- Closes the inner side of a mower's motorised wheel hub, turns with it, and carries one of its two bearings on a fixed 12 mm axle.
- Datum: the hub's end face, z = 0, positive into the hub.
- Hub: bore 101 mm, 7 mm deep, with a 20° lead-in 1.5 mm deep; six M3 threads on a 57 mm radius.
- Bearing 6001 (12 × 28 × 8) from z = −5 to 3, fitted from the hub's side; 160 N radial when the wheel drops off a kerb.
- Shaft seal 12 × 22 × 5 from z = −10 to −5.
- O-ring 97.5 × 2 against the hub's bore.
- Motor windings begin at z = 2.5 between radii 22 and 33; the stator's core inside them at z = 5; the rotor's rim at z = 4, radii 35 to 41.
- The chassis begins at z = −14.8.
- Hosed and muddy, 24,000 a year.

The bearing seat must run true to the hub's bore, or the gears inside run off centre. I die-cast the cover in A380 and turn spigot, groove, bearing seat and seal seat in one set-up.

The plate is 3 mm thick and ends at z = 0, so the windings keep 2.5 mm. Only the bearing's boss and the spigot stand further in: the boss inside the windings, 2 mm short of the stator's core, and the spigot outside the rotor. The spigot is 100.94 mm in the 101 mm bore and 6 mm long. Its groove is 2.8 mm wide and leaves 1.6 mm for the 2 mm cord, a squeeze of a fifth.

The bearing presses into 27.99 mm against a shoulder, and the shaft seal sits behind it in a 22 mm bore. Six ears carry 3.4 mm holes for the screws, outside the O-ring, so water that creeps along a thread stays outside.

CAD program (FreeCAD, mm):

```python
"""Hub cover. The hub's end face lies at z = 178 here, and z grows into the hub. With stock: the casting before it is turned."""

import math
import FreeCAD as App
import Part
from FreeCAD import Vector

SEAT_PRESS = 0.01
HUB_FACE = 178
HUB_MOUTH = 101
HUB_EARS = 57
INNER_BEARING = 173


def tan(degrees):
    return math.tan(math.radians(degrees))


def oblong(x0, x1, y0, y1, radius=0):
    return [(x0, y0, radius), (x1, y0, radius), (x1, y1, radius), (x0, y1, radius)]


def outline(corners, z=0):
    """A closed wire through rounded corners."""
    spots = [Vector(c[0], c[1], z) for c in corners]
    bends = []
    for k, spot in enumerate(spots):
        radius = corners[k][2] if len(corners[k]) > 2 else 0
        if radius:
            a = (spot - spots[k - 1]).normalize()
            b = (spots[(k + 1) % len(spots)] - spot).normalize()
            half = a.getAngle(b) / 2
            reach = radius * math.tan(half)
            middle = spot + (b - a).normalize() * (radius * (1 / math.cos(half) - 1))
            bends.append([spot - a * reach, middle, spot + b * reach])
        else:
            bends.append([spot])
    edges = []
    for bend, following in zip(bends, bends[1:] + bends[:1]):
        if len(bend) > 1:
            edges.append(Part.Arc(*bend).toShape())
        edges.append(Part.LineSegment(bend[-1], following[0]).toShape())
    return Part.Wire(edges)


def turned(profile):
    """A revolve of (radius, z) corners about z."""
    face = Part.Face(outline(profile))
    face.rotate(Vector(0, 0, 0), Vector(1, 0, 0), 90)
    return face.revolve(Vector(0, 0, 0), Vector(0, 0, 1), 360)


def ring_of(solid, count, first=0):
    return [solid.rotated(Vector(0, 0, 0), Vector(0, 0, 1), first + 360 * k / count) for k in range(count)]


EAR_R = HUB_EARS + 4
COVER_SEAT = 28 - SEAT_PRESS
COVER_BACK, COVER_SPIGOT, COVER_GROOVE = HUB_FACE - 3, HUB_FACE + 6, (HUB_FACE + 1.6, HUB_FACE + 4.4, HUB_MOUTH / 2 - 1.6)
stock = 0

spigot, seal, top = HUB_MOUTH / 2 - 0.03 + stock, INNER_BEARING - 5, INNER_BEARING + 8
low, high, root = COVER_GROOVE
if stock:
    edge = [(spigot + 0.2, HUB_FACE + stock), (spigot, COVER_SPIGOT)]
    bore = [(14.3 - stock, top), (14 - stock, INNER_BEARING + stock), (11 - stock, INNER_BEARING + stock), (10.8 - stock, seal)]
else:
    edge = [(spigot, HUB_FACE), (spigot, low), (root, low), (root, high), (spigot, high), (spigot, COVER_SPIGOT - 0.6), (spigot - 0.6, COVER_SPIGOT)]
    bore = [(14.5, top), (COVER_SEAT / 2, top - 0.5), (COVER_SEAT / 2, INNER_BEARING), (11, INNER_BEARING), (11, seal)]

cover = turned([(17, seal), (17.4, COVER_BACK, 1), (53.4, COVER_BACK), (53.6, HUB_FACE + stock), *edge, (46.4, COVER_SPIGOT), (46, HUB_FACE, 1), (17.4, HUB_FACE, 1), (17.2, top), *bore])

# The ears narrow toward the back with 3 degrees of draft
draft = (HUB_FACE + stock - COVER_BACK) * tan(3)
ear = Part.makeLoft([
    outline(oblong(51.5, EAR_R + 0.5, -4.5, 4.5, 1), HUB_FACE + stock),
    outline(oblong(51.5 + draft, EAR_R + 0.5 - draft, -4.5 + draft, 4.5 - draft, 1 - draft), COVER_BACK),
], True, True)
if not stock:
    # The cylinder's seam is turned away from the ear
    rim = Part.makeCylinder(EAR_R, COVER_SPIGOT - seal, Vector(0, 0, seal))
    ear = ear.common(rim.rotated(Vector(0, 0, 0), Vector(0, 0, 1), 180))
cover = cover.fuse(ring_of(ear, 6)).removeSplitter()

if not stock:
    hole = Part.makeCylinder(3.4 / 2, HUB_FACE - COVER_BACK, Vector(HUB_EARS, 0, COVER_BACK))
    cover = cover.cut(ring_of(hole, 6))

result = cover
Part.show(result)
```
